A drone's landing gear is built from 18 mm tubes that meet in tees, 5° off square, and each tee is a pair of shells split in the plane of the tubes; this is the shell that takes the screw points, 1,440 a year. From the point where the axes cross, with x along the through tube, the way the branch leans, and y square to it, two 3.5 x 16 tapping screws stand at x = 15.8 and x = -13.3, both at y = 14.5 mm, and come through 7.7 mm of the other shell. The branch tube either has a 4 mm hole 16 mm from the crossing, by which it must be kept from turning, or ends 18 mm from it and presses inward with up to 620 N in a hard landing.

At 1,440 a year, and with a shape open to one side, this shell is a natural moulding. PA6-GF30 takes tapping screws and landing shocks.

Two half-round troughs with walls of 2.6 to 2.8 mm hold the tubes, 42 mm along the through tube and 44 mm out along the branch. The joint face is set back by 0.3 mm. With the same on the other shell, the screws close onto the tubes before the faces can meet.

Both screws sit in the corners between the tubes, where each pulls on run and branch together. Their 9 mm lugs are 7.7 mm deep. With 7.7 mm in the other shell and the 0.6 mm gap between them that makes 16 mm, so a 16 mm screw ends flush, in a 2.8 mm hole.

One 4 mm peg stands in the branch trough, 16 mm from the crossing. It enters a drilled tube and stops it turning, or becomes the shoulder for a tube that ends at 18 mm. Shared with the other shell's peg, 620 N gives 310 / 12.6 = 25 MPa of shear. Pegs, lugs and end faces have draft.

The model, in FreeCAD:

```python
"""Tee base."""

import math
import FreeCAD as App
import Part
from FreeCAD import Vector

DRAFT = 1
LEG_D = 18
LEG_RAKE = 5
TEE_WALL, TEE_RUN, TEE_BRANCH, TEE_GAP, TEE_LUG, TEE_LUG_D, TEE_LUG_H = 2.8, 21, 44, 0.6, 14.5, 9, 8
TEE_PEG, TEE_PEG_D, TEE_PEG_H = 16, 4, 1.6  # keeps a drilled branch tube from turning, or is the shoulder of one that ends at 18 mm

UP = Vector(0, 0, 1)
DOWN = Vector(0, 0, -1)
EAST = Vector(1, 0, 0)
WEST = Vector(-1, 0, 0)
rake = math.radians(LEG_RAKE)
TEE_WAY = Vector(math.sin(rake), math.cos(rake), 0)
TEE_SCREWS = [(TEE_LUG * (s / math.cos(rake) + math.tan(rake)), TEE_LUG) for s in (-1, 1)]


def rod(start, heading, d, length):
    return Part.makeCylinder(d / 2, length, start, heading)


def drafted(start, heading, d, length):
    """A moulded boss that narrows from its root."""
    change = length * math.tan(math.radians(DRAFT))
    return Part.makeCone(d / 2, d / 2 - change, length, start, heading)


def tee_half(screw_hole):
    """Half of a tee, open downward. Two screws draw the halves onto run and branch."""
    outer, draft = LEG_D + 2 * TEE_WALL, math.radians(1.5)
    half = rod(EAST * TEE_RUN, WEST, outer, 2 * TEE_RUN)
    branch = rod(Vector(0, 0, 0), TEE_WAY, outer - 0.4, TEE_BRANCH)
    lugs = [
        Part.makeCone(TEE_LUG_D / 2, TEE_LUG_D / 2 - TEE_LUG_H * math.tan(draft), TEE_LUG_H, Vector(x, y, 0), UP)
        for x, y in TEE_SCREWS
    ]
    half = half.multiFuse([branch] + lugs).removeSplitter()
    for end, heading in ((TEE_RUN, EAST), (TEE_RUN, WEST), (TEE_BRANCH, TEE_WAY)):
        normal = heading * math.cos(draft) + UP * math.sin(draft)
        half = half.cut(rod(heading * end, normal, 6 * outer, outer))
    half = half.cut(rod(EAST * TEE_BRANCH, WEST, LEG_D, 2 * TEE_BRANCH))
    half = half.cut(rod(Vector(0, 0, 0), TEE_WAY, LEG_D + 0.02, 2 * TEE_BRANCH))
    peg = drafted(TEE_WAY * TEE_PEG + UP * (LEG_D / 2 + 0.5), DOWN, TEE_PEG_D, TEE_PEG_H + 0.5)
    half = half.fuse(peg)
    size = 4 * TEE_BRANCH
    half = half.cut(Part.makeBox(size, size, size, Vector(-size / 2, -size / 2, TEE_GAP / 2 - size)))
    for x, y in TEE_SCREWS:
        half = half.cut(rod(Vector(x, y, 0), UP, screw_hole, outer))
    return half.removeSplitter()


other_hand = tee_half(2.8)
base = other_hand.mirror(Vector(0, 0, 0), UP)

result = base
Part.show(result)
```
